A glass lifter's rotator has a gear pair in a flat case. Three equal layers, stacked between a rear plate and a bearing plate, form the case's wall; you design the layer. Together they must be at least 27.6 mm deep: the pinion is 27.1 mm long over its shoulders, and its front bush stands 0.5 mm into the case. We need 450 a year.

From the large gear's centre, x across and y up: that gear is 165 mm over its teeth. The pinion, 45 mm, sits at (−57, −82.2). Eight M4 screws pass through, seven on an 89.5 mm radius at 25, 65, 115, 155, 195, 305 and 345°, and one at (−75.8, −109.3). Two 10 mm dowels at (±22, −99) carry the side forces of the pinion and the locking bolt through the stack. A 16 mm locking bolt at (0, −105) can poke 1.5 mm into the front layer.

Fixed lugs overhang the case from 98 mm above the centre. The case holds grease and stands in the rain.

Flat layers are laser-cut; a single wall of this depth would cut more slowly and with a rougher edge. Each is 9.53 mm S355, so three give 28.6 mm; no plate may measure under 9.2 mm. They are zinc coated, and sealant in the joints keeps grease in and rain out.

Two openings clear the teeth: 169 mm for the gear, 2 mm all round, and 51 mm for the pinion, 3 mm all round. They run into each other where the gears mesh.

The outline is a band drawn round three circles: 95 mm radius about the gear, 40 mm about the pinion and 22 mm about the locking bolt. At the top that leaves a 10.5 mm wall and 3 mm to the lugs. Seven of the 4.5 mm screw holes sit in that wall with about 3 mm of steel on either side, enough for screws that only clamp.

The dowel holes are 10.02 mm, a close sliding fit, so the dowels take the side forces. A laser can't hold that size, and zinc would narrow it, so these two holes are cut at 9 mm, then bored and reamed in one set-up after coating. All three layers have the 16.5 mm bolt hole, which keeps them interchangeable.

The part in build123d (millimetres):

```python
"""Case ring."""

import math
from build123d import *

T10 = 9.53
CLEAR = {4: 4.5, 5: 5.5, 6: 6.6, 8: 9, 10: 11, 12: 13.5}
PRESS = 0.02
LOCK_HOLE = 16.5
MODULE = 2.5
GEAR_TEETH = 64
PINION_TEETH = 16
MOTOR_Y = -57
MOTOR_Z = -math.sqrt((MODULE * (GEAR_TEETH + PINION_TEETH) / 2) ** 2 - MOTOR_Y**2)
CASE_R, CASE_LOBE, CASE_SCREW_R = 95, 40, 89.5
BOLT_R = 105
BOLT_LOBE = 22
DOWEL, DOWEL_AT = (10, 50), (22, -99)  # diameter and length, and place; the dowels lead the locking bolt's force and the pinion's into the rear plate


def sin(angle):
    return math.sin(math.radians(angle))


def cos(angle):
    return math.cos(math.radians(angle))


def polar(radius, angle, about=(0, 0)):
    return about[0] + radius * cos(angle), about[1] + radius * sin(angle)


def bearing(start, end):
    return math.degrees(math.atan2(end[1] - start[1], end[0] - start[0]))


def disc(d, at=(0, 0)):
    return Face(Wire.make_circle(d / 2, Plane((*at, 0))))


def hull(*circles):
    """The outline round circles (x, y, radius), which are given anticlockwise."""
    pairs = list(zip(circles, circles[1:] + circles[:1]))
    normals = [bearing(a, b) - math.degrees(math.acos((a[2] - b[2]) / math.dist(a[:2], b[:2]))) for a, b in pairs]
    edges = []
    for k, (a, b) in enumerate(pairs):
        sweep = (normals[k] - normals[k - 1]) % 360
        edges.append(Edge.make_three_point_arc(*[polar(a[2], normals[k] - share * sweep, a) for share in (1, 0.5, 0)]))
        edges.append(Edge.make_line(polar(a[2], normals[k], a), polar(b[2], normals[k], b)))
    return Face(Wire(edges))


def holes(d, *points, plane=Plane.XY, start=-700, end=700):
    """Round holes along a plane's normal."""
    extrude([plane.offset(start) * disc(d, point) for point in points], end - start, dir=plane.z_dir, mode=Mode.SUBTRACT)


MOTOR_AT = (MOTOR_Y, MOTOR_Z)
CASE_SCREWS = [*[polar(CASE_SCREW_R, a) for a in (25, 65, 115, 155, 195, 305, 345)], polar(CASE_LOBE - 7, bearing((0, 0), MOTOR_AT), MOTOR_AT)]
CASE_OUTLINE = ((0, 0, CASE_R), (*MOTOR_AT, CASE_LOBE), (0, -BOLT_R, BOLT_LOBE))
DOWELS = [(s * DOWEL_AT[0], DOWEL_AT[1]) for s in (-1, 1)]
rotor_hole = MODULE * (GEAR_TEETH + 2) + 4
pinion_hole = MODULE * (PINION_TEETH + 2) + 6

with BuildPart() as p:
    extrude(hull(*CASE_OUTLINE), T10)
    holes(rotor_hole, (0, 0))
    holes(pinion_hole, MOTOR_AT)
    holes(CLEAR[4], *CASE_SCREWS)
    holes(DOWEL[0] + PRESS, *DOWELS)
    holes(LOCK_HOLE, (0, -BOLT_R))

result = p.part
```
